A floor robot steers by letting its driven axle swing freely about a vertical line, and this part holds that axle and carries 3 N of the robot's weight. From the point where axle and swivel line cross, a fixed roof lies 11.5 mm up with a 1 mm cork washer (8.6 x 20.4 mm, friction 0.4) under it, which must brake the swivel with about 11 N mm; above the roof is a bearing bore of 8.2 mm up to 16.2, through which a drive spindle, tapering from 4.9 mm at 16 to 4.73 at 7.8, comes down to a bevel wheel of 7.4 mm radius, whose hub ends at 7.7. The 2 mm axle turns at 204 rpm, wheel bosses face the part at 10.1 mm on each side, a cap with 2.5 mm holes 12 mm before and behind closes it from below, and all must turn in a 38 mm well; 200,000 a year.

Three plain bearings meet in this part: the axle's, the spindle's and the one above the roof. Acetal serves all of them without bushes.

The body is an inverted box, 20 mm wide and 31 long with 1.5 mm walls, split in the axle's plane. It holds the upper half of a 2.15 mm axle bearing, so the axle drops in and the mould opens straight.

The brake torque fixes the thrust ring: 11/(3 x 0.4) = 9.2 mm. A ring from 8.4 to 9.7 mm radius has its mean at 9.05. It stands 1.2 above the box, so only the ring touches the cork.

A sleeve of about 8 mm rises into that bearing, and the spindle turns inside it with about 0.2 clearance. Two lugs with 1.8 mm pilots take the cap's screws.

The part in CadQuery (millimetres):

```python
"""Turret. The z axis is the swivel line and the axle lies along x; z = 0 is the floor, 10 below the axle."""

from math import radians, sqrt, tan
import cadquery as cq

THIN = 1.5
DRAFT = 0.6
LEAD = 0.3
RUN, PLAY = 0.2, 0.1                       # on the diameter of a plain bearing; along it
PILOT_S = 1.8
BOSS_S = 4.8
LOOSE = 2.15
WHEEL_D = 20
Z_AXLE = WHEEL_D / 2
Z_WELL = 21.5
TURRET_D = 31
TURRET_W = 20
Z_TURRET = 17.8
SLEEVE_D = 8
Z_SLEEVE = 26
THRUST_R = (8.4, 9.7)
WASHER_T = 1
Z_WASHER = Z_WELL - WASHER_T
CAP_SCREWS = [(0, -12), (0, 12)]
SPINDLE_D = 5


def lean(height, draft=DRAFT):
    return abs(height) * tan(radians(draft))


def turned(section):
    """A half section (r, z) revolved about the z axis."""
    return cq.Workplane("XZ").polyline(section).close().revolve(360, (0, 0, 0), (0, 1, 0))


def bore(d, z0, z1, lead):
    """A hole d across at its mouth z0, with a lead-in, narrowing toward z1."""
    z_lead = z0 + (lead if z1 > z0 else -lead)
    return turned([(0, z0), (d / 2 + lead, z0), (d / 2, z_lead), (d / 2 - lean(z1 - z0), z1), (0, z1)])


def turret_body(inset, z1):
    """The round with two flats, true at the axle and drawn in by the draft toward z1."""
    r, x = TURRET_D / 2 - inset, TURRET_W / 2 - inset
    y = sqrt(r**2 - x**2)
    return (
        cq.Workplane("XY", origin=(0, 0, Z_AXLE))
        .moveTo(x, -y)
        .lineTo(x, y)
        .threePointArc((0, r), (-x, y))
        .lineTo(-x, -y)
        .threePointArc((0, -r), (x, -y))
        .close()
        .extrude(z1 - Z_AXLE, taper=DRAFT)
    )


def lugs():
    """The screw lugs, round about their screws, that run into the wall."""
    d = BOSS_S + 0.2
    y = CAP_SCREWS[1][1]
    y_end = y + 1.4 + d / 4
    lug = (
        cq.Workplane("YX", origin=(0, 0, Z_TURRET))
        .moveTo(y, -d / 2)
        .lineTo(y_end, -d / 2)
        .lineTo(y_end, d / 2)
        .lineTo(y, d / 2)
        .threePointArc((y - d / 2, 0), (y, -d / 2))
        .close()
        .extrude(Z_TURRET - Z_AXLE, taper=DRAFT)
    )
    return lug.mirror("XZ", union=True)


def make_turret():
    top = Z_TURRET + THIN
    turret = turret_body(0, top).cut(turret_body(THIN, Z_TURRET)).union(lugs())
    pilot = bore(PILOT_S, Z_AXLE, Z_TURRET, LEAD)
    for x, y in CAP_SCREWS:
        turret = turret.cut(pilot.translate((x, y, 0)))
    # Thrust ring that carries the robot on the friction washer, and the sleeve that runs between the bearing above the roof and the spindle
    turret = turret.union(
        turned([(THRUST_R[0] - PLAY, top), (THRUST_R[1] + PLAY, top), (THRUST_R[1], Z_WASHER), (THRUST_R[0], Z_WASHER)])
    )
    turret = turret.union(
        turned([(0, top), (SLEEVE_D / 2 + 0.02, top), (SLEEVE_D / 2 - 0.05, Z_SLEEVE - LEAD), (SLEEVE_D / 2 - 0.3, Z_SLEEVE), (0, Z_SLEEVE)])
    )
    turret = turret.cut(bore(SPINDLE_D + PLAY, Z_SLEEVE, Z_TURRET, RUN))
    axle = cq.Workplane("YZ", origin=(0, 0, Z_AXLE)).circle(LOOSE / 2).extrude(TURRET_W, both=True)
    return turret.cut(axle)


result = make_turret()
```
